- Pushed endways into a motor's stator slot after winding. It must keep the wire from the slot's mouth and part the two coils, which belong to different phases.
- By radius from the motor's axis: the slot runs from 38.2 to 51.3 mm, widens outward from 10.5 mm and is lined 0.5 mm thick. The lining's two flaps lie across the narrow side and leave about 3 mm open in the middle, toward the rotor.
- Between the coils a lane 2.6 mm wide is free.
- Iron 71.5 mm long; the end turns stand up to 11 mm out of it at each end.
- In one slot a flat temperature sensor, 4 x 1.5 x 12 mm, must lie between the coils.
- 155 C, 600 V supply, resin added afterwards.
- Twelve per motor, 240,000 a year.

A hat-shaped section does both jobs. Its crown, two parallel 0.5 mm walls joined at the slot's bottom, fills the lane at 2.54 mm across. Its brim reaches 4.5 mm to each side and laps the lining's flaps by about 2.9 mm, so wire can't creep out to the tooth tips.

Two walls rather than one solid rib put two layers between the phases. They also leave 1.54 mm between them, into which the 1.5 mm sensor slides, close to both coils.

The piece is 92.5 mm long, 10.5 mm out of the iron at each end, and so parts the phases out to the end turns. As the section never changes, it is extruded in PPSU, good for 180 C, and sawn off.

CAD program (OpenSCAD, mm):

```openscad
// Slot wedge. Pushed into the needle's lane after winding: it shuts both coils in, and parts the two phases by two walls, out to the end turns.

$fn = 96;

SHEET = 0.5;  // with its varnish
SHEETS = 135;  // stacks are built to height under pressure, a sheet more or less, and so hold 0.25 either way
STACK_LEN = SHEETS * SHEET;
END_SHEETS = 4;  // round sheets at each end of the stack, inside the castings
END_LEN = END_SHEETS * SHEET;
IRON_LEN = STACK_LEN + 2 * END_LEN;
SLOT_FROM = 38.2;
SLOT_TO = 51.3;
// liners and wedges
LINER_WALL = 0.5;
LINER_PLAY = 0.03;
// its feet lap the liner's flaps: 3.6 of creepage to the tooth tips
WEDGE_PROUD = 10.5;
WEDGE_FOOT = 4.5;
WEDGE_CORNER = 0.5;
NEEDLE_LANE = 2.6;

inset = LINER_PLAY + 1.5 * LINER_WALL;
wall = NEEDLE_LANE / 2 - LINER_PLAY - LINER_WALL / 2;

// The area behind the wall's middle line, which runs on past the feet.
module middle() {
    translate([SLOT_FROM - WEDGE_FOOT, -2 * WEDGE_FOOT])
        square([WEDGE_FOOT + inset, 4 * WEDGE_FOOT]);
    translate([SLOT_FROM, -wall])
        square([SLOT_TO - inset - SLOT_FROM, 2 * wall]);
}

// The same area with round corners, its edge moved out by grow.
module rounded(grow) {
    offset(r = grow - WEDGE_CORNER)
        offset(delta = WEDGE_CORNER - grow)
            offset(r = WEDGE_CORNER + grow)
                offset(delta = -WEDGE_CORNER)
                    middle();
}

// A section of even wall, cut off square at the feet.
module slot_profile() {
    intersection() {
        difference() {
            rounded(LINER_WALL / 2);
            rounded(-LINER_WALL / 2);
        }
        translate([SLOT_FROM, -WEDGE_FOOT])
            square([SLOT_TO - SLOT_FROM, 2 * WEDGE_FOOT]);
    }
}

linear_extrude(height = IRON_LEN + 2 * WEDGE_PROUD)
    slot_profile();
```
